One key locks every drawer of a cabinet by keeping two upright bars from rising. This part slides sideways over the bars. Datum: the lock's axis, 410 mm right of the cabinet's middle.

- The lock has a 5 mm drive pin at 5 mm radius. It points left when unlocked and swings over the top to the right in half a turn.
- Bars: 2.5 mm thick, centred 430.55 mm left and right of the cabinet's middle. At rest their tops are 11.8 mm below the axis. An opening drawer lifts them by 10 mm, 10.5 at most.
- A fixed flange 12 mm above the axis takes the upward push: 173 N from each bar.
- Unlocked, both bars rise freely. Locked, neither rises more than 2 mm. With a bar up, the key can't reach locked.
- Two guides with 2.3 mm grooves carry the part, 380 mm either side of the middle.
- A hard twist of the key is 1 N m.
- Quantity: 20,000 a year.

Half a turn of a pin at 5 mm radius gives 10 mm of travel, and both bars must be covered by the same move to the right. A flat strip does it: 2 x 22 mm S235, 871 mm long, blanked and zinc plated. It runs on edge, with 0.3 mm of play in the guides.

Unlocked, the right bar rises past the strip's end, and the left one in a notch 8 mm wide and 12 mm deep. Shifted, solid strip lies over both. The 22 mm height leaves 1.5 mm over the bars and 0.3 mm under the flange, so a bar can rise 1.8 mm. The push goes straight through the strip: 173 / (2 x 2.5) = 35 MPa.

A raised bar stops the strip after 2.75 mm, and so the key.

The pin works in a fork 5.3 mm wide, open at the top, since the pin swings upward. Against a raised bar, a 1 N m twist presses on it with about 220 N. All corners are rounded to 1.5 mm.

CAD program (FreeCAD, mm):

```python
"""Lock rod, drawn unlocked.

x = 0 is the cabinet's middle and y = 0 the rod's lower edge, with y up: the lock's axis is at x = 410, y = 10.3.
"""

import FreeCAD as App
import Part
from FreeCAD import Vector

DECK_T = 1
HEIGHT = 1000
TOP_RAIL = 28
SLIDE_X = 424
LEDGE_STEP = 8
LEDGE_X = SLIDE_X + LEDGE_STEP
BAR_T = 2.5
BAR_PLAY = 0.2
BAR_TRAVEL = 12
BAR_X = LEDGE_X - BAR_PLAY - BAR_T
LOCK_X = 410
LOCK_Z = HEIGHT - TOP_RAIL / 2
PIN_D = 5
THROW = 10
ROD_T = 2
ROD_H = 22
ROD_R = 1.5
ROD_NOTCH = 8
ROD_PLAY = 0.3
ROD_Z = HEIGHT - 2 * DECK_T - ROD_PLAY - ROD_H

bar = BAR_X + BAR_T / 2
notch = Part.makeBox(
    ROD_NOTCH, 2 * BAR_TRAVEL, ROD_T, Vector(-bar - ROD_NOTCH / 2, -BAR_TRAVEL, -ROD_T / 2)
)
fork_w = PIN_D + ROD_PLAY
fork = Part.makeBox(  # fork for the lock's pin
    fork_w,
    ROD_H,
    ROD_T,
    Vector(LOCK_X - THROW / 2 - fork_w / 2, LOCK_Z - PIN_D / 2 - 1 - ROD_Z, -ROD_T / 2),
)
rod = Part.makeBox(
    2 * bar + THROW, ROD_H, ROD_T, Vector(-bar - ROD_NOTCH / 2 - THROW, 0, -ROD_T / 2)
)
rod = rod.cut(notch).cut(fork)
rod = rod.makeFillet(ROD_R, [e for e in rod.Edges if e.BoundBox.ZLength > ROD_T / 2])

result = rod
Part.show(result)
```
